A field rover needs a holder that keeps its battery in place on slopes and over bumps, yet lets it lift straight out. The battery is 280 × 90 × 180 mm high and weighs 4.8 kg; allow for 3 g upward, or 141 N. Foam pads 3 mm thick go round its foot and under the hold-down bar, and should be squeezed to 2 mm. The bar is 30 mm wide, lies along the battery's length and takes an M5 screw 156 mm either side of the middle. The holder stands on a flat, weldable aluminium floor between hull walls 334 mm apart. Some water may reach the floor; it leaves by two 5 mm drain holes under the battery, 100 mm either side of its middle and 5 mm off its long centre line, which must stay open. Build 25 a year.

One folded sheet can do the whole job: 2 mm 5052-H32, laser-cut, bent and welded to the aluminium floor.

The inside is 284 × 94 mm, which leaves 2 mm all round for the squeezed pads. Two lips, 30 mm high and 228 mm long, hold the battery's long sides at the foot. At each end a post 50 mm wide rises past the battery and turns outward into an ear. The ears' tops are 184 mm above the floor. With 2 mm of sheet under a 180 mm battery, that leaves 2 mm for the pads under the bar.

Each ear has a 6.4 mm hole for an M5 clinch nut, so the bar comes off with two screws. At 3 g an ear carries 71 N about 12 mm from the post: 852 N mm on a 50 × 2 mm section is 26 MPa. The ears end at 164 mm from the middle, 3 mm clear of the walls. A 230 × 50 mm window in the base saves weight and leaves both drain holes open.

As drawn, though, the tray keeps water from them. The base is a closed frame round the window, 2 mm high and with the battery on it, so it dams off what lies on the rest of the floor. A slot 10 mm wide must be cut through the base, from one corner of the window to the nearest corner of the base, between lip and post, and its mouth kept free of weld. Water can run round the tray to it, and with only one slot the sheet stays in one piece.

The part in CadQuery (millimetres):

```python
"""Battery tray. Its lips hold the battery's foot, and its posts take the hold-down bar, here called the strap."""

import cadquery as cq

HULL_BOTTOM = 54
HULL_T = 3
FLOOR = HULL_BOTTOM + HULL_T
BATTERY_L = 280
BATTERY_W = 90
BATTERY_H = 180
STRAP_W = 30
SHEET_T = 2
SHEET_BEND = 2
CLINCH = {3: (4.2, 6.3, 1.5), 4: (5.4, 7.9, 2), 5: (6.4, 8.7, 2)}  # hole, body, height
SIDES = (1, -1)

BATTERY_Z = FLOOR + SHEET_T
BATTERY_ROOM = 2
STRAP_Z = BATTERY_Z + BATTERY_H + 2
STRAP_X = BATTERY_L / 2 + 24
STRAP_SCREWS = [(side * (STRAP_X - 8), 0) for side in SIDES]


def battery_tray_sheet():
    x, y = (size / 2 + BATTERY_ROOM + SHEET_T for size in (BATTERY_L, BATTERY_W))
    half, top = STRAP_W / 2 + 10, STRAP_Z - FLOOR - SHEET_T
    outer = SHEET_BEND + SHEET_T  # radius on the outside of a bend

    base = cq.Workplane("XY").box(2 * (x - outer), 2 * (y - outer), SHEET_T, centered=(True, True, False))
    lips = (
        cq.Workplane("YZ")
        .lineTo(y - outer, 0)
        .tangentArcPoint((y, outer), relative=False)
        .lineTo(y, 30)
        .lineTo(y - SHEET_T, 30)
        .lineTo(y - SHEET_T, outer)
        .tangentArcPoint((y - outer, SHEET_T), relative=False)
        .lineTo(0, SHEET_T)
        .close()
        .extrude(x - 30, both=True)
        .mirror("XZ", union=True)
    )
    # each post ends in an ear, bent outwards
    posts = (
        cq.Workplane("XZ")
        .lineTo(x - outer, 0)
        .tangentArcPoint((x, outer), relative=False)
        .lineTo(x, top - SHEET_BEND)
        .tangentArcPoint((x + SHEET_BEND, top), relative=False)
        .lineTo(STRAP_X, top)
        .lineTo(STRAP_X, top + SHEET_T)
        .lineTo(x + SHEET_BEND, top + SHEET_T)
        .tangentArcPoint((x - SHEET_T, top - SHEET_BEND), relative=False)
        .lineTo(x - SHEET_T, outer)
        .tangentArcPoint((x - outer, SHEET_T), relative=False)
        .lineTo(0, SHEET_T)
        .close()
        .extrude(half, both=True)
        .mirror("YZ", union=True)
    )
    return base.union(lips).union(posts)


pocket = (
    cq.Workplane("XY")
    .rect(BATTERY_L - 50, BATTERY_W - 40)
    .extrude(SHEET_T)
    .edges("|Z")
    .fillet(10)
)
screw_holes = (
    cq.Workplane("XY", origin=(0, 0, STRAP_Z - FLOOR))
    .pushPoints(STRAP_SCREWS)
    .circle(CLINCH[5][0] / 2)
    .extrude(-SHEET_T)
)

result = battery_tray_sheet().cut(pocket).cut(screw_holes)
```
